This is the lower part of a small stacking plug that brings power to a toy's motor. Datum: centre of its underside, z up.

- It covers two by two steps of an 8 mm grid, beside other such blocks, and is 8 mm high.
- Below, it goes onto two studs, 4.8 × 1.7 mm, at x = ±4, y = 4; a collar 11 × 6 mm and 2.6 mm high about y = −3.3; and a tab 8 mm wide and 1.7 mm high from there past the −y edge.
- Four forks, 0.4 mm thick, enter from above. Their 2.6 × 0.8 mm heads lie flush at z = 5.4, at x = ±0.75 and ±2.25, staggered about y = −3.3 by 0.9 mm. Prongs reach down to z = 0.3.
- A flat lead of four 1.3 mm cores at 1.5 mm pitch comes from −y and lies on the heads.
- A cap, 13.2 mm square, closes the top. From z = 6.4 up, a tab on it, 8 mm wide, runs over the lead and past the −y edge. Four hooked legs, 2.2 mm wide at y = ±4, catch at z = 2.7.
- It must hold against a 20 N tug.

A floor from z = 3.9 to 5.4 divides the body: connector below, lead above. I mould it in ABS, 15.8 mm square, which leaves 0.2 mm between neighbours on the grid.

The 20 N tug is held at the studs. Each socket starts as a 4.9 mm hole and then has three short ribs that reach in to 4.71 mm, 0.09 mm less than the stud. With whole ribs I expect about 25 N from the two together. One rib in each socket points at the other stud and the other two stand 120° from it, so the slots for the cap's legs miss all three by 0.6 mm. With one rib toward +y instead, a slot would cut one rib of each socket from 0.6 to 0.23 mm wide. The two studs stand on one part and could not spread toward the cut ribs, which would lie outward; they would only shift together toward −y, until the rib at +y was squeezed 0.77 times and the other two 1.11 times as far as whole ones. If a rib's stiffness goes with its width, the grip would fall to 25 / 3 × (0.77 + 1.11 × (1 + 0.23 / 0.6)) = 19 N, 1 N short. The pocket for the collar has 0.15 mm of play a side, so it guides and does not grip.

Each fork's head is pressed into a slot 0.06 mm too short for it. Below, the slot widens so that the prongs can move. Two guides form a channel 6 mm wide, which lays every core over its own fork, with a stop where the lead ends.

The cap's legs drop through four slots in the floor. Their hooks catch in windows through the side walls, formed by side cores. An opening 8.2 mm wide lets out the lead and, above it, the cap's tab, with 0.1 mm of play a side.

CAD program (build123d, mm):

```python
"""Plug body."""

import math
from build123d import *

PITCH = 8
PIN_HOLE = 4.9
GRIP = 0.09
DRAFT, LONG_DRAFT = 1, 0.6
SEAM = 0.1
RIB_W = 0.6
STUD_D = 4.8
STUD_H = 1.7
PLAY = 0.2
CORE_WIRE = 1.3
RIBBON_PITCH = 1.5
CORES = [(k - 1.5) * RIBBON_PITCH for k in range(4)]
PAD_W = 15.8
DOCK_W = 11
DOCK_H = 6
DOCK_Z = -3.3
DOCK_RISE = 2.6
KEY_TAB_W = 8
STAGGER = 0.9
POLES = [(x, DOCK_Z - STAGGER * (-1) ** k) for k, x in enumerate(CORES)]  # at the lead's pitch, in two rows
FORK_T = 0.4
FORK_W = 2.6
FORK_BACK = 0.8
PRONG = 0.4
GUIDE_W, GUIDE_H, LEAD_END = 1.2, 0.9, 1.5
PLUG_H = 8
PLUG_WALL = 1.2
PLUG_FLOOR = (3.9, 5.4)
LEG_T = 1.05
LEG_W = 2.2
LEG_CATCH = 2.7
PLUG_BARB = 0.3
BOTTOM = (Align.CENTER, Align.CENTER, Align.MIN)
TOP = (Align.CENTER, Align.CENTER, Align.MAX)


def tan(degrees):
    return math.tan(math.radians(degrees))


def block(x, y, z, mode=Mode.ADD):
    """A box between two x, two y and two z."""
    with Locations((sum(x) / 2, sum(y) / 2, sum(z) / 2)):
        Box(abs(x[1] - x[0]), abs(y[1] - y[0]), abs(z[1] - z[0]), mode=mode)


def quartered(*spots):
    return [(a * x, b * y) for x, y in spots for a in (1, -1) for b in (1, -1)]


def plug_windows():
    return [Pos(x, y, LEG_CATCH - 0.5) for x, y in quartered((PAD_W / 2, PITCH / 2))]


under, over = PLUG_FLOOR
inner = PAD_W - 2 * PLUG_WALL
with BuildPart() as part:
    with BuildSketch():
        Rectangle(PAD_W, PAD_W)
    extrude(amount=PLUG_H, taper=LONG_DRAFT)
    with Locations((0, 0, over)):
        Box(inner, inner, PLUG_H, align=BOTTOM, mode=Mode.SUBTRACT)
    block((-KEY_TAB_W / 2 - SEAM, KEY_TAB_W / 2 + SEAM), (-PAD_W, 0), (over, PLUG_H), Mode.SUBTRACT)
    block((-KEY_TAB_W / 2 - SEAM, KEY_TAB_W / 2 + SEAM), (-PAD_W, DOCK_Z), (0, STUD_H + SEAM), Mode.SUBTRACT)
    with BuildSketch(Plane((0, DOCK_Z, 0))):
        Rectangle(DOCK_W + 3 * SEAM, DOCK_H + 3 * SEAM)
    extrude(amount=under, taper=DRAFT, mode=Mode.SUBTRACT)
    with Locations((PITCH / 2, PITCH / 2), (-PITCH / 2, PITCH / 2)):
        Cylinder(PIN_HOLE / 2, STUD_H - 0.6, align=BOTTOM, mode=Mode.SUBTRACT)
    with BuildSketch():  # three short ribs for each stud, one of them toward the other stud, so that the slots for the cap's legs miss them
        with Locations(Pos(PITCH / 2, PITCH / 2) * Rot(0, 0, 180), Pos(-PITCH / 2, PITCH / 2)):
            Circle(PIN_HOLE / 2)
            with PolarLocations(PIN_HOLE / 2, 3):
                Rectangle(1, RIB_W, mode=Mode.SUBTRACT)
            Circle((STUD_D - GRIP) / 2)
    extrude(amount=DOCK_RISE, mode=Mode.SUBTRACT)
    with BuildSketch(Plane.XY.offset(over)):  # a channel as wide as the lead lays each core over its fork
        channel, mouth = CORES[3] - CORES[0] + CORE_WIRE + 2 * SEAM, -PAD_W / 2 + PLAY
        with Locations((0, mouth)):
            Rectangle(channel + 2 * GUIDE_W, LEAD_END + GUIDE_W - mouth, align=(Align.CENTER, Align.MIN))
            Rectangle(channel, LEAD_END - mouth, align=(Align.CENTER, Align.MIN), mode=Mode.SUBTRACT)
    extrude(amount=GUIDE_H)
    with Locations(*[(x, y, over) for x, y in POLES]):
        Box(FORK_T, FORK_W - 0.06, FORK_BACK, align=TOP, mode=Mode.SUBTRACT)
        Box(FORK_T + SEAM, 5 * PRONG, over, align=TOP, mode=Mode.SUBTRACT)
    room, lean = LEG_T + PLUG_BARB + 2 * SEAM, 2 * over * tan(LONG_DRAFT)
    with BuildSketch():  # slots for the cap's legs
        with Locations(*quartered(((inner - room) / 2, PITCH / 2))):
            Rectangle(room + lean, LEG_W + 2 * SEAM + lean)
    extrude(amount=over, taper=LONG_DRAFT, mode=Mode.SUBTRACT)
    with Locations(*plug_windows()):
        Box(2 * PLUG_WALL, LEG_W + 2 * SEAM, 1.2, mode=Mode.SUBTRACT)

result = part.part
```
